What stops a propeller from pulling the shaft out of its motor is a retainer on the shaft's rear end, turning with it at up to 10,124 rpm and carrying 83.5 N of thrust and 14 N of spring preload into a bearing. With the shaft's end face as zero and forward as positive, the shaft is 5.992 mm across and tapped M4, and the bearing's inner ring, 8.7 mm outside, presents its face at 1 mm, next to a fixed shield that starts at 9 mm diameter; a countersunk M4 screw with an 8 mm, 90° head, 2.3 mm high, fastens the retainer. Behind lies the aircraft's arm, its face at -2 mm, with an open 12 mm hole; the motor flies in damp air, and 5,000 are built each year.

The retainer must clamp on the shaft yet touch only the bearing's inner ring. Stainless 303 suits it: it turns easily and stands damp air. Nose, pilot bore and floor are cut in one chucking, so they run true to each other.

A 6.03 mm pilot bore, 1 mm deep, centres it on the shaft. Its floor lands on the shaft's end, so the screw's tension clamps the collar and doesn't squeeze the bearing.

The nose is 8.2 mm across, inside the ring's 8.7 mm. It stands 0.5 mm proud, which keeps the 9.8 mm body off the shield. Thrust and preload put 97.5 N on the nose, over about 18 mm², or 5.4 MPa.

An 8.2 mm countersink takes the screw's head flush. That makes the part 3.8 mm long, so it reaches 0.8 mm into the arm's hole, where it has 1.1 mm of clearance all round.

The part in FreeCAD (millimetres):

```python
"""Collar. Z points forward from its rear face, so the shaft's end face lies at z = 2.8.

A name that ends in _AT is a place counted forward from the arm's face.
"""

import FreeCAD as App
import Part
from FreeCAD import Vector

BEARING_BORE = 6
REAR_BEARING_AT = 3
SHAFT_AT = 2
SCREW_D = 4
COLLAR_AT, COLLAR_D, COLLAR_EDGE = -0.8, 9.8, 0.3
COLLAR_L = REAR_BEARING_AT - COLLAR_AT
NOSE_D, NOSE_L = 8.2, 0.5  # bears on the inner ring only
PILOT_D, COLLAR_BORE = BEARING_BORE + 0.03, 4.3
HEAD_H = 2.3
HEAD_SINK = 8.2
HEAD_CONE = HEAD_H + SCREW_D / 2  # the depth at which the head's cone would meet the axis


def turned(profile):
    """The half section through (radius, z) points, for a revolve about Z."""
    points = [Vector(r, 0, z) for r, z in profile]
    return Part.Face(Part.makePolygon(points + points[:1]))


outside, sink, bore, floor = COLLAR_D / 2, HEAD_SINK / 2, COLLAR_BORE / 2, SHAFT_AT - COLLAR_AT
collar = turned([(sink, 0), (outside - COLLAR_EDGE, 0), (outside, COLLAR_EDGE), (outside, COLLAR_L - NOSE_L),
                 (NOSE_D / 2, COLLAR_L - NOSE_L), (NOSE_D / 2, COLLAR_L), (PILOT_D / 2 + COLLAR_EDGE, COLLAR_L),
                 (PILOT_D / 2, COLLAR_L - COLLAR_EDGE), (PILOT_D / 2, floor), (bore, floor), (bore, HEAD_CONE - bore),
                 (sink, HEAD_CONE - sink)]).revolve(Vector(0, 0, 0), Vector(0, 0, 1), 360)

result = collar
Part.show(result)
```
